2,000 a year of a small guide wheel, please. It sits at the end of a robot's squeegee and rolls along skirting boards, so that metal never scrapes the wall. It turns about an upright shoulder screw of 8 mm diameter, whose shoulder is 12 mm long between a steel bracket below and the screw's head above. The bracket's outer edge is 14 mm from the axis. Below the wheel, 37 mm ahead of the axis, a nut and the end of its screw stand out of the bracket's outer face, up to 20.4 mm from the axis toward the wall. The wheel must keep all this metal at least 5 mm off the wall. At the wheel's own height nothing else stands within 35 mm of the axis. A side load of 100 N is the most it sees. It runs wet, is never greased, and must not mark paint.

It runs wet and ungreased on a steel shoulder, which suits acetal: it needs no bush and leaves no marks. The pressure in the bore is 100 / (8 × 11.6) = 1.1 MPa, very little for it.

The diameter is 52, so the wheel reaches 26 from its axis and keeps the bracket's edge 12 off a parallel wall, more than twice what is asked. The screw's end on the bracket sets this size: it stays 26 − 20.4 = 5.6 off that wall, where a wheel of 48 would let it come within 3.6, 1.4 too near. With 35 free around the axis, the rim still clears its neighbours by 9. The width of 11.6 leaves 0.4 of end play on the 12 mm shoulder, and the 8.2 bore leaves 0.2 for grit and swelling.

The ring is almost 22 thick from bore to rim. Moulded solid it would sink; moulded well it would need ribs and a tool. At 2,000 a year I turn it from bar. The rim's edges have 0.5 chamfers, so they don't catch on joints in the skirting.

The part in FreeCAD (millimetres):

```python
"""Wall roller."""

import FreeCAD as App
import Part
from FreeCAD import Vector

ROLLER_W = 11.6
ROLLER_D = 52  # keeps the screw's end on the bracket 5.6 off the wall
ROLLER_BORE = 8.2


def rims(shape, d):
    """The circular edges of diameter d."""
    return [e for e in shape.Edges if isinstance(e.Curve, Part.Circle) and abs(e.Curve.Radius - d / 2) < 1e-4]


roller = Part.makeCylinder(ROLLER_D / 2, ROLLER_W)
roller = roller.cut(Part.makeCylinder(ROLLER_BORE / 2, ROLLER_W + 2, Vector(0, 0, -1)))

# a lead-in chamfer on each edge
roller = roller.makeChamfer(0.5, rims(roller, ROLLER_D))
roller = roller.makeChamfer(0.05, rims(roller, ROLLER_BORE))

result = roller
Part.show(result)
```
